Each pole of our 50 A DC breaker needs a conductor from the supply wire's clamp to the bimetal. Distances run outwards from the pole's centre, heights from the case's back.

- **Bimetal:** 7 mm wide, rear face at 22.2, lower end 2.5 high. The joint may cover its lowest 6 mm. Above that it bends outwards, up to 2 mm at its tip.
- **Calibration bracket:** fixed to an upright face at 25.3, from 13.5 to 24.5 high. Its screw pushes the conductor's foot inwards at 5.6 high, and the foot must give.
- **Clamp:** the screw lands at 32.3, on a face 28.2 high, with 2 kN. The wire is squeezed from below by a cage, 8 mm wide and 8.8 mm high inside, which slides on over the outer end.
- **Case:** ledges 30 high flank a 6.4 mm slot, from 37.9 outwards. They should take the screwdriver's push.

We need 1,000,000 a year.

The part carries 50 A, takes a clamp and bends for calibration, so I use ETP copper strip of 7.4 x 1.2 mm. That gives 50/8.9 = 5.6 A/mm². It is sheared from slit strip, notched, formed with 1.2 mm inside bends, and tinned for the wire contact.

The foot is brazed to the bimetal. Above it the strip steps outwards by 1.9 mm, which gives the bimetal room to bend and brings the outer face to the bracket. The same crank flexes when the screw pushes the foot.

At clamp height the strip turns outwards and lies flat between screw and wire, so the clamp force passes straight through it. The width leaves 0.3 mm a side in the cage.

The end turns up into a lip. It is 4.6 mm high overall and no wider than the tongue, so the cage passes over it. Below 30 mm it is notched to 6.2 mm for the slot, and the ears left above rest on the ledges.

The model, in FreeCAD:

```python
"""Line tongue."""

from math import cos, tan

import FreeCAD as App
import Part
from FreeCAD import Vector

END = 39
TONGUE_Z, TONGUE_W, COPPER_T, LIP = 27.6, 7.4, 1.2, (38.6, 31.6)  # lip no wider than the tongue, so that the cage passes
NECK_W, NECK_Y, EAR_Z = 6.2, 36.5, 30  # the lip's ears rest on the case and take the screwdriver's push
LINE = [(-22.8, 2.5), (-22.8, 9), (-24.7, 13), (-24.7, TONGUE_Z), (-LIP[0], TONGUE_Z), (-LIP[0], LIP[1])]
WING_W = 12


def strip(path, thickness, width, radius):
    """Bent strip along a centre line, which starts at the origin."""
    points = [Vector(-width / 2, y - path[0][0], z - path[0][1]) for y, z in path]
    directions = [(b - a).normalize() for a, b in zip(points, points[1:])]
    normals = [Vector(1, 0, 0).cross(d) for d in directions]
    bend = radius + thickness / 2
    sides, starts, ends = [], [], []
    for offset in (-thickness / 2, thickness / 2):
        side = []
        last = points[0] + normals[0] * offset
        starts.append(last)
        for i, corner in enumerate(points[1:-1]):
            u, v = directions[i], directions[i + 1]
            half = u.getAngle(v) / 2
            setback = bend * tan(half)
            inward = (v - u).normalize()
            centre = corner + inward * (bend / cos(half))
            p0 = corner - u * setback + normals[i] * offset
            p1 = corner + v * setback + normals[i + 1] * offset
            middle = centre - inward * (p0 - centre).Length
            side.append(Part.LineSegment(last, p0).toShape())
            side.append(Part.Arc(p0, middle, p1).toShape())
            last = p1
        end = points[-1] + normals[-1] * offset
        side.append(Part.LineSegment(last, end).toShape())
        ends.append(end)
        sides.append(side)
    end_cap = Part.LineSegment(ends[0], ends[1]).toShape()
    start_cap = Part.LineSegment(starts[1], starts[0]).toShape()
    profile = Part.Face(Part.Wire(sides[0] + [end_cap] + sides[1][::-1] + [start_cap]))
    return profile.extrude(Vector(width, 0, 0))


def lip_neck(part, path, side):
    y0, y1 = sorted((side * NECK_Y - path[0][0], side * (END + 1) - path[0][0]))
    top = EAR_Z - path[0][1]
    notch_w = WING_W - NECK_W / 2
    for x in (-WING_W, NECK_W / 2):
        part = part.cut(Part.makeBox(notch_w, y1 - y0, 5, Vector(x, y0, top - 5)))
    return part


tongue = strip(LINE, COPPER_T, TONGUE_W, COPPER_T)
tongue = lip_neck(tongue, LINE, -1)

result = tongue
Part.show(result)
```
